- Moving plate of a spring-applied brake. Springs push it against a friction lining; a magnet pulls it back 0.25 mm.
- Magnet side: two ring poles round the shaft axis, 48 to 70 mm and 92 to 112 mm in diameter. Twelve springs, 900 N together, press on a 102 mm circle.
- Lining side: a ring of 70 to 92 mm diameter, which must bear evenly.
- Three fixed posts, 7 mm in diameter, stand on the 102 mm circle at 120°. They guide the plate and take its torque, up to 13 N m.
- A toothed hub of 54 mm diameter turns in the middle.
- Leads run along the brake 57 mm from the axis.
- Dry, inside a motor at about 105 °C.
- 3,000 a year.

The plate closes the magnet's circuit and is also a friction face. I cut it by laser from S235 plate, which is magnetically soft, and grind both faces flat. They stay bare for the lining to grip.

Thickness follows from the flux. To pull 900 N through pole areas of about 1,400 and 2,450 mm² the magnet needs about 1.4 mWb, all of which crosses the plate at 70 mm diameter. At 5.75 mm thick the section there is π × 70 × 5.75 = 1265 mm², so it works at about 1.1 T, well short of saturation.

The outside is 112 mm, level with the outer pole and 1 mm inside the leads. The bore is 56 mm, which clears the turning hub by 1 mm a side and still covers most of the inner pole.

Three slots, 7.3 mm wide and open at the rim, slide on the posts with 0.3 mm of play. Each post takes 13 / 0.051 / 3 = 85 N.

CAD program (CadQuery, mm):

```python
"""Brake armature."""

import cadquery as cq

BRAKE_D = 112
ARMATURE_T = 5.75
PLATES_ID = 56
SPACER_D, SPACER_PCD, SPACER_ANGLE, SPACER_PLAY = 7, 102, 90, 0.3  # the fixed posts: diameter, pitch circle, angle of the first; then the slots' play on them

slot = SPACER_D + SPACER_PLAY
armature = (
    cq.Workplane("XY")
    .circle(BRAKE_D / 2)
    .circle(PLATES_ID / 2)
    .extrude(ARMATURE_T)
    .polarArray((SPACER_PCD + slot) / 2, SPACER_ANGLE, 360, 3)
    .slot2D(2 * slot, slot)
    .cutBlind(ARMATURE_T)
)

result = armature
```
